The air hose of a home therapy glove plugs into a table-top controller. If the glove has to be let go in a hurry, a helper pulls this plug and the air escapes, so it must be easy to grasp and to pull, even with damp fingers. A finger or thumb whose own valve on the glove is shut keeps its air until that valve is opened too.

The controller's socket has a bore of 7.5 mm and is 12 mm deep. From its face, a spring latch 1.4 mm wide, which lets go at a firm pull, is centred at 2.5 mm; beyond 5 mm the bore is smooth and can be sealed against. The hose is silicone, 4 mm bore and 7 mm outside.

The air is at -60 to +100 kPa and must not leak in either direction. The plug goes in and out about twice a day for two years. We need 30,000 a year.

Acetal slides well and wears little, which suits a latch and a seal that are worked daily. The plug is injection moulded, parted lengthwise, with one core for the airway.

The spigot is 7.3 mm in diameter and 10 mm long, with a chamfered end. The latch drops into a groove 1.6 mm wide and 0.8 mm deep, 2.5 mm from the shoulder. At 6.5 mm is a second groove, 2 mm wide with a 5 mm floor, for a 5 × 1.5 O-ring. The gap to the socket there is (7.5 - 5) / 2 = 1.25 mm, so the ring is squeezed by 17 %. Air pushes the plug out with only 0.1 × 44 = 4.4 N.

The grip is 10 mm long and 10 mm in diameter, waisted to 7.7 mm so that damp fingers hold behind its rim. The hose is pushed over a barb with a 5.6 mm crest. The airway is 2.5 mm at the barb and widens to 2.8 mm for draft.

CAD program (CadQuery, mm):

```python
"""Hose plug. For the controller's 7.5 mm socket, whose latch drops into the groove nearer the shoulder; taken out, it vents the glove through all open valves.
It lies along y: the barb's root is at y = 0, and the shoulder, which meets the socket's face, at y = -10"""

import cadquery as cq

BARB_D, BARB_CREST, BARB_L, AIRWAY_D = 5, 5.6, 6, 2.5  # for 4 x 7 tube
HOSE_PLUG_D, GRIP_D, GRIP_L, HOSE_PLUG_L = 7.3, 10, 10, 10
ORING_BORE = 5


def barb(root):
    """A barb along y for 4 x 7 tube, as (r, y) corners from its root."""
    return [(BARB_D / 2, root), (BARB_D / 2, root + BARB_L - 2.5), (BARB_CREST / 2, root + BARB_L - 2.5), (BARB_D / 2 - 0.2, root + BARB_L)]


GROOVE_Y, GROOVE_W = -GRIP_L - HOSE_PLUG_L + 3.5, 2
LATCH_Y, LATCH_W, LATCH_DEPTH = -GRIP_L - 2.5, 1.6, 0.8

r, end = HOSE_PLUG_D / 2, -GRIP_L - HOSE_PLUG_L
hose_plug_bore = [(AIRWAY_D / 2, BARB_L), (AIRWAY_D / 2 + 0.15, end)]
grooves = [corner for y, w, floor in ((GROOVE_Y, GROOVE_W, ORING_BORE / 2), (LATCH_Y, LATCH_W, r - LATCH_DEPTH))
           for corner in ((r, y - w / 2), (floor, y - w / 2), (floor, y + w / 2), (r, y + w / 2))]
grip = [(r, -GRIP_L), (GRIP_D / 2, -GRIP_L), (GRIP_D / 2, 1.5 - GRIP_L), (r + 0.2, 2.5 - GRIP_L), (r + 0.2, -2.5), (GRIP_D / 2, -1.5), (GRIP_D / 2, 0)]

result = (
    cq.Workplane("XY")
    .polyline([(r - 0.7, end), (r, end + 1), *grooves, *grip, *barb(0), *hose_plug_bore])
    .close()
    .revolve(360, (0, 0, 0), (0, 1, 0))
)
```
